A drone's domed cage must come off its rim for service, again and again. It stands on six feet, and this is the foot.

The datum is the point where the rod axes meet, with y toward the craft's middle and z up. Two carbon rods of 3 mm rise from it along (±0.667, 0.212, 0.714), with their ends 6.5 mm from the datum. The rim piece below offers a flat seat at z 3.2, with a recess 6.3 mm across and 1 mm deep at y 6.5. On that axis an M2 screw comes up from below and reaches z 5.7.

A 100 N push on the cage, straight down or sideways up to 74 mm above the datum, is shared round the rim and comes to 17 N up or down and 33 N sideways at the worst foot. Dry, dusty pipes. The yearly need is 120.

Repeated removal calls for a metal thread, so a boss above the seat has a 3 mm hole, 5.1 mm deep, for an M2 insert. The hole opens downward, so the insert is melted in from below, and its knurl has to hold the uplift. The 17 N pull at the datum, outside the screw, and the sole tips on its inner edge at y 10.9, so the knurl takes 17 x 10.9 / 4.4 = 42 N. Round an insert 4 mm long that is 42 / (pi x 3 x 4) = 1.1 MPa, which PA12 bears easily.

A spigot, 6 mm across and 1 mm long, locates the foot and takes the side load. On its 0.7 mm of straight flank that is 33 / (6 x 0.7) = 8 MPa. A 2 mm sole spreads the clamping over the seat.

The two sockets are 6 mm outside with 3.4 mm bores. At the worst a rod pulls with about 12 + 25 = 37 N, or 0.4 MPa on the glue. The bores run on to the seat face, so loose powder can be blown out. That suits the process, sintered PA12, which also forms the sloping sockets without supports.

The part in build123d (millimetres):

```python
"""Dome foot. The upper half of a corner of the cage, which stands on the rim piece, with the two rising sockets, a spigot and the seat of an insert."""

from functools import cache
from math import atan2, cos, pi, radians, sin, sqrt
from build123d import *

INSERT_HOLE = 4.6
DOME_R, DOME_Z = 145, 48
RIM_Z, MIDDLE_Z, UPPER_Z = 17.5, 91.5, 158.5
RINGS = {"Rim": (RIM_Z, -90), "Middle": (MIDDLE_Z, -60), "Upper": (UPPER_Z, -90), "Crown": (DOME_Z + DOME_R, 0)}  # height, first node's bearing
RODS = {"Rim rod": [("Rim", 0, "Rim", 1)], "Lower rod": [("Rim", 0, "Middle", 0), ("Rim", 1, "Middle", 0)],
        "Belt rod": [("Middle", 0, "Middle", 1)], "Upper rod": [("Middle", 0, "Upper", 0), ("Middle", 0, "Upper", 1)],
        "Collar rod": [("Upper", 0, "Upper", 1)], "Crown rod": [("Upper", 0, "Crown", 0)]}  # the rods of one sixth
SOCKET_D, SOCKET_BORE, SOCKET_REACH, SOCKET_FLOOR, SOCKET_TAPER = 6, 3.4, 16, 6, 7
NODE_TIP_D, NODE_NECK_D, WEB_T = 5.4, 5, 2.4
WEB_REACH = {"Rim": 13, "Middle": 11, "Upper": 8.5, "Crown": 10}
SPLIT_Z = 3.2
SOLE_T = 2
SOLE_R = 4.4
SOLE_REACH = 8
FOOT_SCREW_AT = 6.5
FOOT_BOSS_H = 5.2
SPIGOT_D = 6
SPIGOT_H = 1
UP = (Align.CENTER, Align.CENTER, Align.MIN)
DOWN = (Align.CENTER, Align.CENTER, Align.MAX)


def node_at(ring, k):
    height, first = RINGS[ring]
    radius = sqrt(DOME_R ** 2 - (height - DOME_Z) ** 2)
    return Vector(radius * cos(radians(first + 60 * k)), radius * sin(radians(first + 60 * k)), height)


def rod_ends(kind):
    """The two nodes, as (ring, number), of each rod of a kind."""
    number = lambda ring, k: 0 if ring == "Crown" else k % 6
    return [((a, number(a, i + k)), (b, number(b, j + k))) for k in range(6) for a, i, b, j in RODS[kind]]


def socket_ways(ring):
    """The way out of the dome at a ring's first node, and the ways of its sockets in turn."""
    here = node_at(ring, 0)
    others = [b if a == (ring, 0) else a for kind in RODS for a, b in rod_ends(kind) if (ring, 0) in (a, b)]
    outward = Plane((0, 0, 0), z_dir=here - Vector(0, 0, DOME_Z))
    return outward, sorted(((node_at(*o) - here).normalized() for o in others), key=lambda w: atan2(w.dot(outward.y_dir), w.dot(outward.x_dir)))


@cache
def star(ring):
    """Tapered sockets, one toward each neighbour, with webs between them."""
    outward, ways = socket_ways(ring)
    with BuildPart() as p:
        with Locations(outward):
            Sphere(NODE_TIP_D / 2)
        for way in ways:
            with BuildSketch(Plane((0, 0, 0), x_dir=way, z_dir=way.cross(outward.z_dir))):
                Polygon((0.6, 0), (SOCKET_REACH, 0), (SOCKET_REACH, SOCKET_D / 2), (SOCKET_TAPER, SOCKET_D / 2), (0.6, NODE_NECK_D / 2), align=None)
            revolve(axis=Axis((0, 0, 0), way))
        for a, b in zip(ways, ways[1:] + ways[:1]):
            if (angle := a.get_angle(b)) < 90:
                root, waist, turn = WEB_REACH[ring] + 2, WEB_REACH[ring] - 1.5, radians(angle)
                with BuildSketch(Plane((0, 0, 0), x_dir=a, z_dir=a.cross(b))):
                    with BuildLine():
                        Polyline((root * cos(turn), root * sin(turn)), (0, 0), (root, 0))
                        ThreePointArc((root, 0), (waist * cos(turn / 2), waist * sin(turn / 2)), (root * cos(turn), root * sin(turn)))
                    make_face()
                extrude(amount=WEB_T / 2, both=True)
    return p.part


def bore(way, floor=SOCKET_FLOOR):
    """The room for a rod and its glue, with a lead-in."""
    with BuildPart() as p:
        with Locations(Plane(way * SOCKET_REACH, z_dir=way)):
            Cylinder(SOCKET_BORE / 2, SOCKET_REACH - floor, align=DOWN)
            Cone(SOCKET_BORE / 2, SOCKET_BORE / 2 + 0.3, 0.3, align=DOWN)
    return p.part


def sole():
    """The face on which a foot of the dome meets its rim node, in the angle between the rim's rods."""
    with BuildSketch(Plane.XY.offset(SPLIT_Z)) as plan:
        half = ((SOLE_REACH * cos(pi / 6), SOLE_REACH * sin(pi / 6)), (SOLE_R * cos(pi / 6), FOOT_SCREW_AT + SOLE_R * sin(pi / 6)))
        Polygon((0, 0), *half, *[(-x, y) for x, y in reversed(half)], align=None)
        with Locations((0, FOOT_SCREW_AT)):
            Circle(SOLE_R)
    return plan.sketch


bores, seat = [bore(way, 0) for way in socket_ways("Rim")[1] if way.Z > 0.01], sole()
with BuildPart() as p:
    add(star("Rim"))
    split(bisect_by=Plane.XY.offset(SPLIT_Z), keep=Keep.TOP)
    extrude(seat, amount=SOLE_T, dir=(0, 0, 1))
    with BuildSketch(Plane.YZ):
        with Locations((FOOT_SCREW_AT, SPLIT_Z - SPIGOT_H)):
            radius, top = SPIGOT_D / 2, SPIGOT_H + FOOT_BOSS_H
            Polygon((0, 0), (radius - 0.3, 0), (radius, 0.3), (radius, top - 1), (radius - 1, top), (0, top), align=None)
    revolve(axis=Axis((0, FOOT_SCREW_AT, 0), (0, 0, 1)))
    add(bores, mode=Mode.SUBTRACT)
    with Locations((0, FOOT_SCREW_AT, SPLIT_Z - SPIGOT_H)):
        Cylinder(1.5, INSERT_HOLE + 0.5, align=UP, mode=Mode.SUBTRACT)

result = p.part
```
